- Clamps the slipping overload coupling in each digit of a prosthetic hand.
- An M2.5 screw passes through the springs. They press between a 4.3 mm sleeve at the inner edge and flat seats about 8 mm wide.
- Two pockets per digit, 8.2 mm in diameter, each about 2 mm high once tightened.
- Clamping force: about 700 N. Wear lets the springs' seats move 0.25 mm apart in all; the force must still exceed 550 N.
- Before tightening, the springs of one digit may stand up to 0.8 mm taller in all.
- Static load, in grease.
- Five digits a hand, 200 hands a year; the number of springs per digit is open.

A coil spring of 700 N won't fit in 2 mm of height, so coned discs do the work. The disc is 8 mm outside with a 3.2 mm bore and only 0.25 mm thick, with 0.35 mm of cone. That cone is 1.4 times the thickness, which makes the force curve nearly flat around the working point.

Tightened by 0.3 mm, each disc gives a calculated 101 N. Seven nested discs make 707 N and 1.8 mm of height. A second pack in series halves the travel that wear takes from each; the estimate after 0.25 mm is 617 N, still to be tested. The two packs stand 0.6 mm taller when free.

Fourteen per digit come to 14,000 a year, enough for a blanking die. Each disc is blanked from soft spring strip, coned, hardened and tempered, and ground on its rim. Pressing it flat takes a calculated 1,550 MPa, so a disc coned from hard strip would lose height and force. Each hardened disc is pressed flat a few times before use, and the free height of 0.6 mm holds after that.

The model, in build123d:

```python
"""Disc spring. At its free height, with its inner edge on z = 0."""

from build123d import *

SIDE = Plane.XZ  # side outlines are drawn as (x, z)
DISC_D = 8
DISC_BORE = 3.2
DISC_T = 0.25
DISC_FREE = 0.6


def outline(corners):
    """A face through corners (u, v) or (u, v, radius)."""
    with BuildSketch() as sketch:
        with BuildLine():
            Polyline([c[:2] for c in corners], close=True)
        make_face()
        for corner in corners:
            if len(corner) > 2:
                fillet(sketch.vertices().sort_by_distance((*corner[:2], 0))[0], corner[2])
    return sketch.face()


def turned(profile):
    """A piece revolved about z from its (r, z) profile."""
    with BuildPart() as part:
        revolve(SIDE * outline(profile), Axis.Z)
    return part.part


bore, rim, rise = DISC_BORE / 2, DISC_D / 2, DISC_FREE - DISC_T

result = turned([(bore, 0), (rim, rise), (rim, DISC_FREE), (bore, DISC_T)])
```
